Hoses and cables on a forklift run up and down in front of a painted steel wall. The inner ones need a surface to rub on if they swing back.

- Datum: the wall's front face and the truck's middle.
- Lines to cover: a lead of 8 mm at 104 mm and a hose of 13 mm at 123 mm left of the middle, and two cables of 10 mm at the same distances right.
- They hang with their centres 51 mm in front of the wall and must not touch anything in normal running.
- The pulleys that carry them rise and sink with the lift, and pass 41.5 mm in front of the wall.
- Directly above, a 30 mm thick plate crosses the wall. Its lower edge is 1,480 mm above the floor, and the rubbing surface belongs just under it.
- The wall is 10 mm thick and may be tapped.
- It must be replaceable from the front.
- 150 a year.

The outermost hose surface lies 129.5 mm from the middle, so a bar 260 mm long covers all four lines. It is a flat piece of S235, 38 mm high and 8 mm thick, laser-cut, milled round its front edges and powder-coated.

Screwed flat to the wall, its front would stand 8 mm off it, 22 mm behind the front of the plate above. To reach it, a line would have to fall back 22 mm within the 40 mm between the plate's lower edge and the bar's. A hanging line doesn't bend so sharply, and would land on the plate's square edge instead. So the bar stands on three bought steel spacer sleeves for M6, 25 mm long and 12 mm across, one behind each hole. Its front is then 33 mm off the wall, 3 mm ahead of the plate. The hose hangs 44.5 mm off the wall, which leaves 11.5 mm of air. The bar sits with its top edge 2 mm under the crossing plate.

The outline's corners have a 4 mm radius. Three 6.6 mm holes, in the middle and at ±95 mm, take M6 × 40 button-head screws, which pass through the sleeves and leave 7 mm of thread in the tapped wall. The outer heads just reach behind the innermost lines, so they are low and rounded. The pulleys pass them with 5 mm to spare. A worn bar comes off from the front.

A line that swings back lands on one of the bar's long front edges. Left square as cut, they would chafe it, so they are milled to a 3 mm radius before coating. The radius runs on round the corners and the short edges, in the same pass.

The model, in CadQuery:

```python
"""Hose bar, drawn flat: z = 0 is its back, which stands 25 mm off the wall on bought sleeves, and z points forward, away from the wall; y points up from its middle, 1,459 mm above the floor."""

import cadquery as cq

CLEAR = {3: 3.4, 4: 4.5, 5: 5.5, 6: 6.6, 8: 9, 10: 11, 12: 13.5, 16: 17.5, 20: 22}  # ISO 273 medium


def grid(us, vs):
    return [(u, v) for v in vs for u in us]


HOSE_BAR = (260, 38, 8)
HOSE_BAR_EDGE = 3  # radius round the front, where the lines rub
HOSE_BAR_SCREWS = grid((-95, 0, 95), [0])

bar = (
    cq.Workplane("XY")
    .box(*HOSE_BAR, centered=(True, True, False))
    .edges("|Z")
    .fillet(4)
    .faces(">Z")
    .edges()
    .fillet(HOSE_BAR_EDGE)  # before the holes, whose edges stay sharp
    .faces(">Z")
    .workplane(origin=(0, 0, HOSE_BAR[2]))
    .pushPoints(HOSE_BAR_SCREWS)
    .hole(CLEAR[6])
)

result = bar
```
